- Holds a telemetry radio and its rod antenna on top of a drone's computer stack.
- Datum: centre of the board below, 58 x 82 mm, on whose top face the plate lies. Overhang its outline by 1 mm at most.
- Threaded M3 standoffs under that board at (26, -38), (26, 38) and (-26, 38).
- Radio board: 2.4 mm holes at (-15.5, -19), (26.5, -19), (26.5, 27.5) and (-15.5, 27.5). Its underside must sit 5.8 mm above the lower board. Beside the antenna its edge runs from (-20, -20.5) to (-6.5, -34).
- A pin socket, 2.5 x 15 mm, rises between both boards at (0, 4).
- Antenna: 10 mm rod, 146 mm long, 14 g, upright at (-21, -30.5). Its lead leaves the rod's side 11 mm above the foot.
- Outdoor sun and vibration. 2 a year.

The radio's height is fixed by its pins, so I split the 5.8 mm into a 2.8 mm plate and four 3 mm bosses. It is printed flat in ASA, which stands sunlight, with everything upright on one face.

The bosses are 5.6 mm across with 1.7 mm pilots, so 2.2 mm screws cut their own thread. The right side is notched back to x = 18.5 mm, and two short tongues carry the bosses there.

A 22 x 44 mm window lets the pin socket through with plenty of room, and still leaves 1.7 mm to the left bosses.

The antenna is bonded into a cup 9 mm deep with a 10.4 mm bore. Printed bores tend to come out a tenth or two undersize, so this one leaves 0.1 to 0.15 mm all round for glue. Drawn at 10.1 mm, it would come out at 9.9 to 10 mm, with no room for glue, and the rod might not go in. The cup is 13 mm across. It would foul a screw head in the board's fourth corner, 9 mm away, so three screws hold the plate.

CAD program (FreeCAD, mm):

```python
"""Antenna plate."""

import FreeCAD as App
import Part
from FreeCAD import Vector

GLUE_PLAY = 0.4  # a printed bore comes out 0.1 to 0.2 undersize
M3_CLEAR = 3.4
ST22_PILOT = 1.7
BOSS_D = 5.6
STACK_W = 58
STACK_L = 82
STACK_R = 3
STACK_CORNERS = [(26, -38), (26, 38), (-26, 38), (-26, -38)]
STACK_POSTS = STACK_CORNERS[:3]
CARRIER_T = 2.8
CARRIER_BOSS = 3
CARRIER_NOTCH = (18.5, -31, 31)
CARRIER_WINDOW, CARRIER_WINDOW_AT = (22, 44), (0, 4)  # the pin socket between the two boards passes here
RADIO_HOLES = [(-15.5, -19), (26.5, -19), (26.5, 27.5), (-15.5, 27.5)]
ANTENNA_AT = (-21, -30.5)
ANTENNA_D = 10
ANTENNA_CUP_D, ANTENNA_CUP_H = 13, 9


def rounded_slab(width, length, at=(0, 0)):
    corner = Vector(at[0] - width / 2, at[1] - length / 2, 0)
    slab = Part.makeBox(width, length, CARRIER_T, corner)
    return slab.makeFillet(STACK_R, [e for e in slab.Edges if e.BoundBox.ZLength > CARRIER_T / 2])


def arm(x, y):
    r = BOSS_D / 2
    start = x - 2 * BOSS_D
    a, b = Vector(start, y - r, 0), Vector(x, y - r, 0)
    c, d = Vector(x, y + r, 0), Vector(start, y + r, 0)
    outline = Part.Wire([
        Part.LineSegment(a, b).toShape(),
        Part.Arc(b, Vector(x + r, y, 0), c).toShape(),
        Part.LineSegment(c, d).toShape(),
        Part.LineSegment(d, a).toShape(),
    ])
    return Part.Face(outline).extrude(Vector(0, 0, CARRIER_T))


x, front, rear = CARRIER_NOTCH
plate = rounded_slab(STACK_W, STACK_L)
plate = plate.cut(Part.makeBox(STACK_W, rear - front, CARRIER_T, Vector(x, front, 0)))
plate = plate.multiFuse([arm(*p) for p in RADIO_HOLES[1:3]]).removeSplitter()
plate = plate.cut(rounded_slab(*CARRIER_WINDOW, CARRIER_WINDOW_AT))

raised = [Part.makeCylinder(BOSS_D / 2, CARRIER_BOSS, Vector(*p, CARRIER_T)) for p in RADIO_HOLES]
raised.append(Part.makeCylinder(ANTENNA_CUP_D / 2, ANTENNA_CUP_H, Vector(*ANTENNA_AT, CARRIER_T)))
plate = plate.multiFuse(raised).removeSplitter()

holes = [Part.makeCylinder(ST22_PILOT / 2, CARRIER_T + CARRIER_BOSS, Vector(*p, 0)) for p in RADIO_HOLES]
holes.append(Part.makeCylinder((ANTENNA_D + GLUE_PLAY) / 2, ANTENNA_CUP_H, Vector(*ANTENNA_AT, CARRIER_T)))
holes += [Part.makeCylinder(M3_CLEAR / 2, CARRIER_T, Vector(*p, 0)) for p in STACK_POSTS]
plate = plate.cut(holes)

result = plate.removeSplitter()
Part.show(result)
```
